An auger shaft in a dredger's hood runs in a bearing at each end, under water and in sand. Design the housing for one; the same piece must serve both ends, 80 a year.

Datum: the outer face of the hood's side plate, inward negative.

- The plate is 6.35 mm thick. Four M6 screws on an 88 mm circle hold housing and outer cover together.
- The auger's tube, 66.7 mm inside, turns round the housing from −12 mm inward.
- Bearing 22205 (25 × 52 × 18), nominally at −34 to −16. At one end it must float 2 mm each way; at the other, 2 mm shim rings, 42 × 52, fix it.
- Cassette seal 30 × 52 × 10 on the auger's side, its outer face near −48.
- The cover's plug has an O-ring for a 52 mm bore.
- Loads at a jam: 4.5 kN radial, at most 19 kN axial. Depth 10 m.

Bearing and seal are both 52 mm outside and the auger's tube is 66.7 mm inside, so the wall has little room. I make the barrel 62 mm: 5 mm of wall, and 2.3 mm clear of the turning tube. It reaches in to −49 mm.

It is turned from S355 bar. The bearing's seat is cut from outside and the seal's from the auger's side, with a shoulder of 46 mm bore between. The shoulder is 2.2 mm thick. Inward thrust of 19 kN shears it over π × 52 × 2.2 = 360 mm2, so 53 MPa. Bending is worse: the load's middle lies 1.5 mm in from the barrel's wall, so 19,000 × 1.5 / (π × 52 × 2.2² / 6) = 216 MPa. S235 bar over 100 mm thick yields at 195 MPa, so at a jam the shoulder would be stressed 11% too high. S355 yields at 295 MPa in that thickness, and the shoulder stays 27% below that.

The bearing's seat is 0.02 mm large, so the outer ring can slide. It ends at −36, which gives the 2 mm of float or takes the shim. The seal's seat is slightly small, for a press fit.

A flange 110 mm across and 5 mm thick takes the four screws. The mouth widens by 1 mm on the radius over 3 mm, so the cover's O-ring isn't cut going in.

The model, in build123d:

```python
"""Bearing cup. z = 0 seats on the outer face of the hood's side plate, and z points outward. A 30 x 52 seal goes in from the auger's side, a 22205 from outside. Of S355 bar: in S235 the shoulder between them would yield at a jam."""

import math
from build123d import *

CLEAR = {3: 3.4, 4: 4.5, 5: 5.5, 6: 6.6, 8: 9, 10: 11, 12: 13.5, 16: 17.5}  # clearance holes
TIGHT = 0.006  # on the radius, where the seal is pressed in
SLIDING = 0.01  # on the radius, where an outer ring slides in its seat
SEAL_W = 10
SEAL_SUNK = 0.8
HOOD_W = 600
CUP_D, CUP_FLANGE, CUP_BOLTS, CUP_IN, CUP_RIM = 62, 110, 88, 251, 5
CUP_BEARING = 266
CUP_BORE = 52
CUP_FLOAT = 2  # the right bearing floats so far each way, and takes up what welding leaves; shims fill that room on the left, and fix the shaft
LEAD_IN = (1, 3)  # of a bore that an O-ring enters


def polar(r, angle, about=(0, 0)):
    return (about[0] + r * math.cos(math.radians(angle)), about[1] + r * math.sin(math.radians(angle)))


def bolt_circle(d, count, start=0, about=(0, 0)):
    return [polar(d / 2, start + k * 360 / count, about) for k in range(count)]


def outline(points):
    """A polygon; a third number rounds that corner."""
    with BuildSketch() as shape:
        Polygon(*[p[:2] for p in points], align=None)
        for x, y, *radius in points:
            if radius:
                fillet(shape.vertices().sort_by_distance((x, y, 0))[0], radius[0])
    return shape.sketch


def half_section(points):
    """(radius, z) points, ready to revolve about z."""
    return Plane.XZ * outline(points)


mouth, seat, r, bore = CUP_IN - HOOD_W / 2, CUP_BEARING - CUP_FLOAT - HOOD_W / 2, CUP_D / 2, CUP_BORE / 2
outside = [(bore + 0.5, mouth), (r - 1, mouth), (r, mouth + 1), (r, 0), (CUP_FLANGE / 2, 0), (CUP_FLANGE / 2, CUP_RIM)]
inside = [(bore + LEAD_IN[0], CUP_RIM), (bore + SLIDING, CUP_RIM - LEAD_IN[1]), (bore + SLIDING, seat), (23, seat), (23, mouth + SEAL_SUNK + SEAL_W), (bore - TIGHT, mouth + SEAL_SUNK + SEAL_W), (bore - TIGHT, mouth + SEAL_SUNK)]
with BuildPart() as cup:
    revolve(half_section(outside + inside), Axis.Z)
    with Locations(*bolt_circle(CUP_BOLTS, 4, 45)):
        Hole(CLEAR[6] / 2)

result = cup.part
```
